At a robot's shoulder, a servo in the torso swings a fork, and the fork holds the upper arm's servo between its two legs. The piece that joins the fork's legs and bolts to the torso's servo is to be designed.

- Fork legs: inner faces 132 mm apart, each with a recess 2 mm deep, 10 mm high and 54 mm wide for this piece. Three M4 screws, 18 mm apart, come through each leg at the recess's mid-height.
- Torso side: it stands on a bearing's inner ring, contact up to 53 mm diameter. A fixed cap round the ring, open to 61 mm, rises 2 mm above its face.
- A hub in the ring has a 19.96 mm spigot and a 4 mm dowel 17 mm from the axis. Six M4 screws on a 34 mm circle go through it into the horn; the dowel lies midway between two of them.
- Heads may not stand up toward the fork.
- Load: 80 N m at peaks, about the bearing's axis or along the piece.
- Four a year.

This is a beam 136 × 54 × 10 mm, milled from 6061-T6 in two set-ups, with the end threads made in a jig. It fills the recesses at both ends, and their shoulders help the screws against tilting.

The hard case is torque along the piece: only one fork leg is driven, so one half of the beam takes all 80 N m in twist. On 54 × 10 mm that gives about 50 MPa of shear, a third of what the alloy bears before it yields. The same 10 mm leaves 3 mm on each side of the M4 threads in the ends.

The joint to the driven leg is weaker than the beam, and three screws are too few for it. With the 745 N of grip that each horn screw has, they hold 745 N × (9 + 27 + 45) mm about the end of the shoulder, or some 60 N m of the 80, and then the leg slips in its screw holes. So the driven end has two more M4 threads, 9 mm to either side of the middle one. The five screws hold 745 N × (9 + 18 + 27 + 36 + 45) mm, or some 100 N m. The leg's designer is asked for two more 4.5 mm holes to match; the 7 mm screw heads then stand 2 mm apart.

A 53 mm boss, 3 mm high, stands on the ring and clears the cap by 1 mm. The six horn screws sink until 4 mm is left under their heads. They grip about 76 N m, just short of the peak, so a 4.02 mm hole takes the dowel, which carries the rest. A 20 mm bore centres the bridge on the hub.

The model, in CadQuery:

```python
"""Shoulder bridge. x runs along it to the driven leg, and z toward the fork; z = 0 is the beam's underside, 3 mm above the face of the bearing's ring."""

from math import radians, tan
import cadquery as cq

# M4 screws
M = 4
PITCH = 0.7
CLEAR = 4.5
COUNTERBORE = 8
THREAD_DEPTH = 11

LEAD_IN = 0.5
GRIP = 4  # metal under the heads of the horn screws
DOWEL_SLIP = 4.02

SERVO_WIDTH = 54
SERVO_LENGTH = 126
HORN_CIRCLE = 34
HORN_COUNT = 6
HORN_DOWEL = (0, 17)
INNER_SHOULDER = 53
SUPPORT_BOSS = 3
SUPPORT_SPIGOT = 20
FORK_SCREWS = (-18, 0, 18)
DRIVEN_SCREWS = (-9, 9)  # two more at the driven leg, which would slip on three at the peak
BRIDGE_T = 10
REBATE = 2
IDLER_GAP = 6

SPAN = SERVO_LENGTH + IDLER_GAP  # between the inner faces of the fork's legs
HALF = SPAN / 2 + REBATE


def tap(body, way, screws):
    """Blind thread; the core hole goes three pitches further and ends in the drill's point."""
    r = (M - PITCH) / 2
    end = THREAD_DEPTH + 3 * PITCH
    tool = (
        cq.Workplane("XZ")
        .polyline([(0, 0), (M / 2, 0), (M / 2, -THREAD_DEPTH), (r, -THREAD_DEPTH), (r, -end), (0, -end - r * tan(radians(31)))])
        .close()
        .revolve(360, (0, 0, 0), (0, 1, 0))
        .val()
    )
    face = cq.Plane(origin=(way * HALF, 0, BRIDGE_T / 2), xDir=(0, 1, 0), normal=(way, 0, 0))
    tools = cq.Workplane(face).pushPoints([(y, 0) for y in screws]).eachpoint(lambda loc: tool.moved(loc), True)
    return body.cut(tools)


# Beam, with a boss that clamps the bearing's inner ring
boss = cq.Workplane("XY", origin=(0, 0, -SUPPORT_BOSS)).circle(INNER_SHOULDER / 2).extrude(SUPPORT_BOSS)
bridge = (
    cq.Workplane("XY")
    .box(2 * HALF, SERVO_WIDTH, BRIDGE_T, centered=(True, True, False))
    .union(boss)
)

bridge = tap(bridge, -1, FORK_SCREWS)
bridge = tap(bridge, 1, FORK_SCREWS + DRIVEN_SCREWS)

# A fitted bore with its lead-in
top = cq.Workplane("XY", origin=(0, 0, BRIDGE_T))
bridge = (
    bridge.copyWorkplane(top)
    .pushPoints([(0, 0)])
    .hole(SUPPORT_SPIGOT)
    .faces("<Z")
    .edges(cq.selectors.RadiusNthSelector(0))
    .chamfer(LEAD_IN)
)

# Counterbored screw holes and dowel hole for the horn
bridge = (
    bridge.copyWorkplane(top)
    .polarArray(HORN_CIRCLE / 2, 0, 360, HORN_COUNT)
    .cboreHole(CLEAR, COUNTERBORE, BRIDGE_T + SUPPORT_BOSS - GRIP)
    .copyWorkplane(top)
    .pushPoints([HORN_DOWEL])
    .hole(DOWEL_SLIP)
)

result = bridge
```
